A toy claw has two jaws that a push-button opens. Design the narrower, inner one.

Datum is its pivot, a 2 mm steel pin, at mid-height. The claw's middle lies 7.2 mm to the side.
- The housing's bosses leave 11.1 mm of height at the pin. The window in front is 11.4 mm high; its rear edge lies 3.1 mm behind the pin.
- A screw post, 4.6 mm thick, stands 7.2 mm toward the middle and 3.5 mm ahead of the pin.
- The button's wedge works above mid-height, down to -0.4 mm at full stroke, and begins 3.6 mm toward the middle from the pin. It touches the jaw 4.6 mm toward the middle and pushes that point forward by 2.8 mm. The jaw should then have turned about 35 degrees.
- A spring, 2.8 mm inside, lies 3.2 mm below mid-height and 6.1 mm behind the pin. It pushes outward with 1.15 N, 1.2 mm toward the middle from the pin.
- Shut, the tip meets the other jaw 3.2 mm toward the middle, 12 to 15 mm ahead.

It grips 10 g. A child may also pull the tip forward with 70 N. 100,000 a year.

Button and spring work at different heights, and the jaw follows that. Its lever for the wedge lies from 0.4 to 4.6 mm above mid-height, its tail for the spring from 0.7 to 5.4 mm below. The wedge ends its stroke 0.3 mm above the tail.

A rounded toe, 1 mm in radius, slides on the wedge. A small nub on the tail centres the spring. The grip is 1.15 x 6.1/13.4 = 0.5 N at the tip, enough for 10 g.

A lever flush with its toe would jam before the stroke ends. From about 20 degrees the wedge's near edge would push on the lever's rear side instead of the toe, and turn the jaw to 38 degrees. There a fully round toe would run 0.1 mm into the screw post, and a sharp outer rear corner of the blade 0.3 mm into the window's rear edge. So the lever's rear side lies 0.45 mm further forward between hub and toe, the wedge touches only the toe, and full stroke is 34 degrees. Even there the round toe would run 0.04 mm into the post and the sharp corner 0.07 mm into the edge, so the toe's end toward the middle is cut flat by 0.3 mm and that corner is bevelled by 0.4 mm. This leaves 0.2 mm or a little more at each of the three.

The blade curves outward and back in, which leaves room for a thing between the jaws. It is 3.6 mm thick and 10.8 high. Under 70 N the jaw turns until the pull runs through the pin; the curve then lies 4.8 mm off that line, which gives 336/22 = 15 MPa in bending. So tight a curve raises that 1.16 times at its inner face, to 18 MPa, and the 2 MPa of plain tension make it 20 MPa. ABS takes that.

The mould parts between lever and tail. The bore widens from there to both ends, so its two core pins release. Beside the tail the parting steps down to the nub's middle, so that the upper half shapes the nub's top. With the draft of its other sides, the tail's face above the nub would lean 0.03 mm the wrong way for that, so it is upright there.

The model, in CadQuery:

```python
"""Thumb."""

import math
import cadquery as cq

Z = cq.Vector(0, 0, 1)
DRAFT = 1
BOSS_DRAFT = 0.6
RUN = 0.15  # play of a moulded bore on a steel pin
THUMB_H = 5.4
JAW_HUB = 5.4
THUMB_BLADE = [(-1.6, -5.6), (-1.6, -3.8), (1, -0.6), (-5, 0.4), (-5.3, -4.6), (-2.9, -11.5), (3.2, -15), (3.2, -11.8), (-0.2, -9.5)]
TOE_AT = (4.6, 1.2)
TOE_R = 1
TOE_Z = (0.4, 4.6)
LEVER_BACK = 0.45  # how far the lever's rear side lies forward of the toe's, clear of the wedge's near edge
TOE_FLAT = 0.3  # taken off the toe's end, which passes the screw post
BLADE_BEVEL = [(-6, -0.6), (-4, 0.7), (-6, 0.7)]  # taken off the blade's outer rear corner, which nears the window's edge
TAIL_AT, TAIL_Z, TAIL_TOP = (1.2, 6.1), -3.2, -0.7
SHAFT_D = 2


def turned(profile):
    """The profile (radius, height) revolved about the Z axis."""
    return cq.Workplane("XZ").polyline(profile).close().revolve(360, (0, 0, 0), (0, 1, 0))


def narrowed(outline, by):
    """An outline with every side moved inward."""
    points = [cq.Vector(*p) for p in outline]
    sides = list(zip(points, points[1:] + points[:1]))
    turn = math.copysign(1, sum(a.cross(b).z for a, b in sides))
    inward = [Z.cross(b - a).normalized() * turn for a, b in sides]
    return [(p + (m + n) * (by / (1 + m.dot(n)))).toTuple()[:2] for p, m, n in zip(points, inward[-1:] + inward, inward)]


def prism(outline, start, end, draft=0):
    """An outline in the top view, extruded from start to end; draft narrows it on the way."""
    return cq.Workplane("XY", origin=(0, 0, start)).polyline(outline).close().extrude(end - start, taper=draft)


def thumb_blade(end):
    """Half of the curved blade, from the parting line to one face."""
    sections = []
    for z in (TOE_Z[0], end):
        outline = narrowed(THUMB_BLADE, abs(z - TOE_Z[0]) * math.tan(math.radians(DRAFT)))
        sections.append(
            cq.Workplane("XY", origin=(0, 0, z))
            .polyline(outline[:5])
            .threePointArc(outline[5], outline[6])
            .lineTo(*outline[7])
            .threePointArc(outline[8], outline[0])
            .close()
            .val()
        )
    return cq.Workplane(obj=cq.Solid.makeLoft(sections, True))


piece = thumb_blade(THUMB_H).union(thumb_blade(-THUMB_H)).faces("<Z or >Z").edges().fillet(0.5)
for way in (1, -1):
    piece = piece.cut(prism(BLADE_BEVEL, TOE_Z[0], way * (THUMB_H + 1), -DRAFT))
for s in (1, -1):
    piece = piece.cut(cq.Workplane(obj=cq.Solid.makeCone(2.5, 2.575, 10 - JAW_HUB, cq.Vector(0, 0, s * JAW_HUB), cq.Vector(0, 0, s))))
piece = piece.union(turned([(0, -JAW_HUB), (2.1, -JAW_HUB), (2.25, TOE_Z[0]), (2.1, JAW_HUB), (0, JAW_HUB)]))

x, y = TOE_AT
end = x + TOE_R + 0.05 - TOE_FLAT
lever = prism([(0, -1.9), (x, y - TOE_R + 0.05), (x, y + TOE_R - 0.05 - LEVER_BACK), (0, TOE_R - LEVER_BACK)], *TOE_Z, BOSS_DRAFT)
toe = cq.Workplane(
    obj=cq.Solid.makeCone(TOE_R + 0.05, TOE_R, TOE_Z[1] - TOE_Z[0], cq.Vector(x, y, TOE_Z[0]), cq.Vector(0, 0, 1))
).cut(prism([(end, -1), (end + 1, -1), (end + 1, 4), (end, 4)], 0, TOE_Z[1] + 1, -BOSS_DRAFT))
piece = piece.union(lever).union(toe)

# The tail's face is upright down to the nub's middle, where the mould's upper half shapes it
x, y = TAIL_AT
face = x - 0.03
tail = prism([(-1.4, 0), (x - 1.5, y + 1.5), (x, y + 1.5), (x, 0)], TAIL_TOP, -THUMB_H, BOSS_DRAFT).cut(
    prism([(face, -1), (face + 1, -1), (face + 1, 9), (face, 9)], 0, -THUMB_H - 1)
)
nub = cq.Workplane(obj=cq.Solid.makeCone(1.15, 0.65, 1.4, cq.Vector(x - 0.3, y, TAIL_Z), cq.Vector(1, 0, 0)))
piece = piece.union(tail).union(nub)

bore = turned([(0, -10), (SHAFT_D / 2 + 0.17, -10), ((SHAFT_D + RUN) / 2, TOE_Z[0]), (SHAFT_D / 2 + 0.17, 10), (0, 10)])
result = piece.cut(bore)
```
